The base of a wafer-handling unit is open at the rear and needs a removable, wipeable closure that keeps the mechanism's particles out of the cleanroom; 150 are made a year. Take x from the unit's middle and heights from its base plate. The frame's flat rear face has M3 threads at x = -160, 0 and 160, height 84; at x = -180, 0 and 160, height 6; and at x = -226, height 41. The frame ends at x = -230, a connector panel begins at x = 170.5, and tower covers occupy everything above height 80 beyond x = ±170. Between the towers, wafers and robot blades pass over a deck at height 88, and nothing may stand above it.

This is a flat closure without load, so flat sheet is enough: 1 mm stainless 304, laser-cut and polished for wiping. It needs no bend and no tool.

The outline follows the neighbours. It runs from x = -230 to 173.5, over the edge of the connector panel. Its lower edge lies 2 mm above the base plate. Between x = ±169.8 it rises to height 88, flush with the deck, to close the frame up to the deck without entering the wafers' path. On both sides it steps down to 79.8, which leaves a 0.2 mm seam under each tower cover, so any of the covers comes off without the others. On the right, a cover that ended at x = 169.8 would leave a slit 0.7 mm wide open into the base beside the connector panel, and particles could leave by it. So below the step the right edge runs on to x = 173.5 and laps the panel, whose face is flush with the frame's, by 3 mm.

Seven 3.4 mm holes take the M3 screws. Their 0.4 mm of play absorbs the tolerances of the frame's threads. It could also let the top edge stand 0.2 mm above the deck, so the cover is held up against a straightedge laid on the deck while the screws are tightened.

The part in CadQuery (millimetres):

```python
"""Rear cover, lying flat with its outer face at z = 0.

x runs from the unit's middle, y up from the cover's lower edge, which lies 2 above the base plate.
The heights among the constants count from the underside of the base plate, which is 10 thick.
"""

import cadquery as cq

CLEAR = {2: 2.4, 2.5: 2.9, 3: 3.4, 4: 4.5, 5: 5.5}
BODY_X = 230
PLATE_T = 8
DECK_UNDER = 90
DECK_Z = 98
SIDE_X = BODY_X - PLATE_T / 2
GAP_X = 170
SHEET = 1
SEAM = 0.2
PANEL_EDGE, PANEL_LAP = 170.5, 3  # the cover laps the connector panel, so that no slit stays open beside it
COVER_Z, LOW_SCREW_Z, SIDE_SCREW_Z, DECK_SCREW_Z = 12, 16, 51, 94
DECK_SCREW_X = (-160, 0, 160)
REAR_LOW_X = (-180, 0, 160)
REAR_SCREWS = [*((x, DECK_SCREW_Z) for x in DECK_SCREW_X), *((x, LOW_SCREW_Z) for x in REAR_LOW_X), (-SIDE_X, SIDE_SCREW_Z)]
right = GAP_X - SEAM
lap_end = PANEL_EDGE + PANEL_LAP
screws = REAR_SCREWS

cover = (
    cq.Workplane("XY")
    .polyline([
        (-BODY_X, 0),
        (lap_end, 0),
        (lap_end, DECK_UNDER - SEAM - COVER_Z),
        (right, DECK_UNDER - SEAM - COVER_Z),
        (right, DECK_Z - COVER_Z),
        (-right, DECK_Z - COVER_Z),
        (-right, DECK_UNDER - SEAM - COVER_Z),
        (-BODY_X, DECK_UNDER - SEAM - COVER_Z),
    ])
    .close()
    .pushPoints([(x, z - COVER_Z) for x, z in screws])
    .circle(CLEAR[3] / 2)
    .extrude(SHEET)
)

result = cover
```
